Road wheels 14 mm wide run along the middle of a track made of belts and cross cleats. Please design the piece that keeps them there and also backs the belts under the cleat's rivets. Two sit under each cleat, one a side.

Measured from the track's middle: two 6 mm belts lie at 22 and 46 mm, each with a 1.6 mm rivet through it, and the track ends at 49. The cleat above is 5 mm wide. The wheels need 1 mm of play each side. A wheel can push sideways with 10 N in a tight turn. At the sprocket the belts' middle line bends to 22.7 mm radius, with a cleat every 36°; the belts are 1.5 mm thick. Wet snow. 5,400 a year.

At 5,400 a year the piece has to be one cut and one bend. I laser it from 0.8 mm 5052-H32 sheet and fold up a horn at the inner end. The horn's face stands 8 mm from the track's middle, so a pair leaves a 16 mm lane for the 14 mm wheel.

The flat leg runs out to 49 mm and has a 1.7 mm hole at 22 and at 46. Both rivets therefore close on metal and not on rubber. It is 5 mm wide, like the cleat, and adds no stiffness between cleats.

The horn is 7 mm high. With 10 N at its very tip, 6.2 mm above the leg, bending is 62 N mm on a 5 x 0.8 section, or 116 MPa, which this sheet bears. The leg is weaker where it carries the push to the inner rivet, whose hole leaves 3.3 mm of its width: 66 N mm there is 188 MPa. That is above the 160 MPa at which H32 sheet may begin to yield, so a full push at the tip can leave the horn leaning slightly outward; the leg folds only at about 84 N mm. The sheet must therefore become 1 mm thick (GUIDE_T = 1), with 0.2 mm more grip in the rivets: 65 N mm on 3.3 x 1 mm is then 118 MPa, and the lane stays 16 mm. The horn's top corners are rounded to 2 mm. On the sprocket, neighbouring horns lean together but stay about 5 mm apart.

The model, in CadQuery:

```python
"""Wheel guide. One of two under each cleat: it backs an inner and an outer belt, and its horn keeps the wheels in their lane."""

import cadquery as cq

TRACK_W = 98
CLEAT_W = 5
BELT_YS = (-46, -22, 22, 46)
RIVET_HOLE = 1.7
GUIDE_T = 0.8
GUIDE_LANE = 16
HORN_H = 7

edge, horn = CLEAT_W / 2, GUIDE_LANE / 2
part = (
    cq.Workplane("YZ")
    .polyline([
        (TRACK_W / 2, 0),
        (horn, 0),
        (horn, -HORN_H),
        (horn + GUIDE_T, -HORN_H),
        (horn + GUIDE_T, -GUIDE_T),
        (TRACK_W / 2, -GUIDE_T),
    ])
    .close()
    .extrude(edge, both=True)
)

# The bend, inside and outside
part = part.edges(cq.selectors.NearestToPointSelector((0, horn + GUIDE_T, -GUIDE_T))).fillet(GUIDE_T)
part = part.edges("|X and <Y and >Z").fillet(2 * GUIDE_T)

# The horn's rounded corners
part = part.faces("<Z").edges("|Y").fillet(2)

# Rivet holes
part = (
    part.faces(">Z")
    .workplane(origin=(0, 0, 0))
    .pushPoints([(0, y) for y in BELT_YS[2:]])
    .hole(RIVET_HOLE, GUIDE_T)
)

result = part
```
